In a laboratory chiller, a coolant pump and a mains power board share one shelf. If a hose leaks, the board must stay dry. Design the barrier between them.

Datum: x from the cabinet's mid-plane, y back from the front, z up from the bench. Shelf top: z = 270.
- Pump with its foam: up to x = -32 and z = 346; its foot, 3 high, reaches x = -30. Its hose, under 0.6 bar, rises left of x = -71 to z = 477, then runs back over the tank, whose foam ends at z = 420. The lid's underside is at z = 493.8.
- Board: left edge at x = -21, y from 67 to 157, underside at z = 280.8. Two of its posts, 4.2 thick, stand at (-16, 72) and (-16, 152).
- M4 nuts in the shelf at (-15, 88) and (-15, 136).
- The insulated tank begins at y = 190.
- Low-voltage leads cross from the pump's side at about y = 78, z = 332, through a bought grommet for an 18 mm hole.
- Sensor leads come forward from the tank's top and need support above the pump; other leads run on the board's side, above the board. Bought tie mounts fit 4.8 mm holes.
- 1,500 a year.

Only 11 mm lies between the pump's foam and the board, so the barrier must be thin yet stand by itself. I choose 1.21 mm galvanised sheet, laser cut with three bends; zinc is enough for an occasional splash.

The wall stands at x = -27, 5 from the foam, 3 from the pump's foot and 4.8 from the board. It runs from y = 62 to 188, past both ends of the board, and up to z = 375, 29 above the pump's foam. That alone would screen the pump and its joints, but not the hose, which climbs about 100 higher than the ledge: a split up there could squirt over it on to the mains board. So the ledge's free edge turns up to z = 490, 3.8 below the lid and 24 from the hose, and from z = 425 upwards this upstand runs on over the tank's foam to y = 220. A straight jet that passes behind it towards the board strikes that foam first. The sensor leads lie on the upstand's dry side.

The foot turns 20 towards the board, where the shelf's nuts are. Two 6.2 holes let it pass the board's posts. The wall's top turns 20 the other way: this ledge stiffens it and carries the sensor leads on two tie mounts. Three more mounts hold leads on the wall itself. The single 18 mm hole for the leads is 62 above the shelf, well clear of any puddle.

The model, in CadQuery:

```python
"""Splash wall."""

import cadquery as cq

T = 1.21  # 18 gauge in bare steel; galvanised 18 gauge is 1.31
SHELF_Z = 270
POWER_AT = (34, 112)
POWER_POSTS = (100, 80)
SPLASH_X, SPLASH_Y, SPLASH_TOP, SPLASH_FOOT = -27, (62, 188), 375, 20  # a wall between the pump and the board; its top is a ledge for the sensors' leads
DRY_X, LEDGE_X = SPLASH_X + T, SPLASH_X - SPLASH_FOOT / 2
UPSTAND_X, UPSTAND_TOP = SPLASH_X - SPLASH_FOOT, 490  # the ledge's free edge turns up to just under the lid, against a jet from the hose
OVER_TANK_Y, OVER_TANK_Z = 220, 425  # above the tank's foam, the upstand runs further back
BUSH_HOLE = 18
SADDLE_HOLE = 4.8
POST = 4.2
CLEAR = 4.5


def bend_edges(*points):
    """The bends' edges, by their places in the section."""
    y = sum(SPLASH_Y) / 2
    first, second, third = [cq.selectors.NearestToPointSelector((x, y, z)) for x, z in points]
    return first + second + third


def holes(plane, origin, points, d):
    return cq.Workplane(plane, origin=origin).pushPoints(points).circle(d / 2).extrude(2 * T, both=True)


# Sheet folded into an upstand, a ledge, a wall and a foot
wall = (
    cq.Workplane("XZ", origin=(0, SPLASH_Y[1], 0))
    .polyline([
        (UPSTAND_X, UPSTAND_TOP),
        (UPSTAND_X, SPLASH_TOP),
        (SPLASH_X, SPLASH_TOP),
        (SPLASH_X, SHELF_Z),
        (SPLASH_X + SPLASH_FOOT, SHELF_Z),
        (SPLASH_X + SPLASH_FOOT, SHELF_Z + T),
        (DRY_X, SHELF_Z + T),
        (DRY_X, SPLASH_TOP + T),
        (UPSTAND_X + T, SPLASH_TOP + T),
        (UPSTAND_X + T, UPSTAND_TOP),
    ])
    .close()
    .extrude(SPLASH_Y[1] - SPLASH_Y[0])
    .edges(bend_edges((DRY_X, SPLASH_TOP + T), (SPLASH_X, SHELF_Z), (UPSTAND_X, SPLASH_TOP)))
    .fillet(2 * T)
    .edges(bend_edges((SPLASH_X, SPLASH_TOP), (DRY_X, SHELF_Z + T), (UPSTAND_X + T, SPLASH_TOP + T)))
    .fillet(T)
)

# Upstand: its run over the tank's foam
wall = wall.union(
    cq.Workplane("XY", origin=(UPSTAND_X, SPLASH_Y[1], OVER_TANK_Z))
    .box(T, OVER_TANK_Y - SPLASH_Y[1], UPSTAND_TOP - OVER_TANK_Z, centered=False)
)

# Foot: the power board's posts and the fixings to the shelf
foot = (0, 0, SHELF_Z)
posts = [(POWER_AT[0] - POWER_POSTS[0] / 2, POWER_AT[1] + j * POWER_POSTS[1] / 2) for j in (-1, 1)]
fixings = [(SPLASH_X + 12, POWER_AT[1] + y) for y in (-24, 24)]
wall = wall.cut(holes("XY", foot, posts, POST + 2)).cut(holes("XY", foot, fixings, CLEAR))

# Wall: the bush and the tie mounts
upright = (DRY_X, 0, 0)
wall = wall.cut(holes("YZ", upright, [(78, 332)], BUSH_HOLE))
wall = wall.cut(holes("YZ", upright, [(115, 332), (85, 358), (172, 335)], SADDLE_HOLE))

# Ledge: the tie mounts for the sensors' leads
wall = wall.cut(holes("XY", (0, 0, SPLASH_TOP + T), [(LEDGE_X, y) for y in (150, 105)], SADDLE_HOLE))

result = wall
```
